Free-running front wheel of a toy racing car. The car steers by its rear wheels alone, so this one never turns to the side and gets dragged in bends.

- The axis is 22.1 mm above the floor.
- It runs in a plain plastic bearing of 5.15 mm bore, about 4 mm long. The tread's middle lies 8.8 mm outward from the bearing's inner face.
- It is kept from the inner side by a 2.9 x 9.5 mm tapping screw with a washer, 9 mm across and 0.8 mm thick, and must still turn freely.
- Walls stand 23 mm from the axis, in front and behind.
- About 1.2 N in normal driving, 25 N when a child leans on the car; 0.85 m/s.
- Visible from outside as a racing wheel.
- 200,000 a year.

An axis 22.1 mm up asks for a 44 mm wheel, which leaves 1 mm to the walls. It is 8.6 mm wide.

The wheel carries its own axle: a 5 mm stub, moulded on, runs in the bearing. It is 4.6 mm long against the bearing's 4 mm, so the washer tightens on the stub's end and the wheel stays free. The pilot for the screw runs 10.8 mm deep, through the stub into the hub.

With 25 N at the tread's middle, 4.8 mm from the stub's shoulder, the hollow stub sees 25 x 4.8 / 11.7 = 10 MPa. Dragged sideways with a friction of 0.4, it sees 10 x 22 / 11.7 = 19 MPa more; ABS bears both.

Seven windows in a 2.8 mm web leave spokes for the look. The tread's edges are rounded to 2.6 mm, so the wheel slides in bends and doesn't catch. The mould parts in the middle of the tread.

CAD program (build123d, mm):

```python
"""Front wheel. z is its axis and points outward from the car; z = 0 is the tread's middle."""

import math
from build123d import *

DRAFT, FINE = 1, 0.6  # degrees on walls, and on ribs, bosses and holes
CURVE = "curve"  # in place of a corner's radius: the outline runs smoothly through this point
BIG = dict(d=2.9, head=5.5, high=2.4, pilot=2.35, clear=3.2, boss=5.6, well=6.2)
FRONT_D = 44
SPOKES = 7
FRONT_W, STUB_D, STUB_END = 8.6, 5, -9.4


def PLAN(u, v, w):
    return Vector(u, v, w)


def FRONT(u, v, w):
    return Vector(u, w, v)


def outline(view, corners, w, inset=0):
    """A closed sketch outline through corners (u, v) or (u, v, radius), moved inward by inset."""
    given = [Vector(p[0], p[1]) for p in corners]
    kinds = [p[2] if len(p) > 2 else 0 for p in corners]
    count = len(given)
    turn = math.copysign(1, sum(given[k - 1].cross(given[k]).Z for k in range(count)))
    ways = [(given[(k + 1) % count] - given[k]).normalized() for k in range(count)]
    normals = [Vector(-d.Y, d.X) * turn for d in ways]
    at = lambda p: view(p.X, p.Y, w)
    stops = []
    for k, kind in enumerate(kinds):
        mitre = (normals[k - 1] + normals[k]) / (1 + normals[k - 1].dot(normals[k]))
        point = given[k] + mitre * inset
        if kind and kind != CURVE:
            convex = math.copysign(1, ways[k - 1].cross(ways[k]).Z * turn)
            radius = max(kind - convex * inset, 0.2)
            run = radius * math.tan(math.radians(ways[k - 1].get_angle(ways[k]) / 2))
            stops.append([at(point - ways[k - 1] * run), at(point + (mitre - mitre.normalized()) * radius * convex), at(point + ways[k] * run)])
        else:
            stops.append([at(point)])
    edges, through, lengths = [Edge.make_three_point_arc(*stops[0])] if len(stops[0]) > 1 else [], [stops[0][-1]], [0]
    for k in range(1, count + 1):
        stop = stops[k % count]
        through.append(stop[0])
        lengths.append(lengths[-1] + (given[k % count] - given[k - 1]).length)
        if kinds[k % count] != CURVE:
            edges.append(Edge.make_spline(through, parameters=lengths) if len(through) > 2 else Edge.make_line(*through))
            if len(stop) > 1 and k < count:
                edges.append(Edge.make_three_point_arc(*stop))
            through, lengths = [stop[-1]], [0]
    return Wire(edges)


def taper(a, b, draft):
    return abs(b - a) * math.tan(math.radians(draft))


def block(view, corners, a, b, draft=DRAFT, inset=0, to=None):
    """An outline drawn out from a to b. It narrows by the draft on the way, or goes over into another outline."""
    first = outline(view, corners, a, inset)
    if not draft and not to:
        return Solid.extrude(Face(first), view(0, 0, b - a))
    return Solid.make_loft([first, outline(view, to or corners, b, inset + (0 if to else taper(a, b, draft)))], ruled=True)


def rod(view, at, d, a, b, draft=FINE):
    """A round peg or hole, d across at a, that narrows by the draft toward b."""
    plane = Plane(view(*at, a), z_dir=view(0, 0, b - a))
    return Solid.make_cone(d / 2, d / 2 - taper(a, b, draft), abs(b - a), plane) if draft else Solid.make_cylinder(d / 2, abs(b - a), plane)


def turned(corners, inset=0):
    """A section (radius, z) revolved about z."""
    return Solid.revolve(Face(outline(FRONT, corners, 0, inset)), 360, Axis.Z)


def cut(*shapes):
    """Takes these out of the piece that is being built."""
    add([solid for shape in shapes for solid in shape.solids()], mode=Mode.SUBTRACT)


def join(*shapes):
    add([solid for shape in shapes for solid in shape.solids()])


r, w = FRONT_D / 2, FRONT_W / 2
with BuildPart() as wheel:
    join(turned([(0, STUB_END), (STUB_D / 2 - 0.05, STUB_END), (STUB_D / 2, -w - 0.5), (3.9, -w - 0.5), (4, -0.4), (r - 4.4, -0.4), (r - 4.1, -w, 1), (r - 0.2, -w, 2.6), (r, 0), (r - 0.2, w, 2.6), (r - 4.1, w, 1), (r - 4.4, 2.4), (4, 2.4), (3.4, w - 0.6, 0.6), (0, w - 0.6)]))
    with PolarLocations(0, SPOKES):
        cut(block(PLAN, [(6.6, -0.7, 0.4), (16.2, -4.4, 0.8), (16.2, 4.4, 0.8), (6.6, 0.7, 0.4)], -0.4, 2.4, -8))
    cut(rod(PLAN, (0, 0), BIG["pilot"], STUB_END, 1.4))

result = wheel.part
```
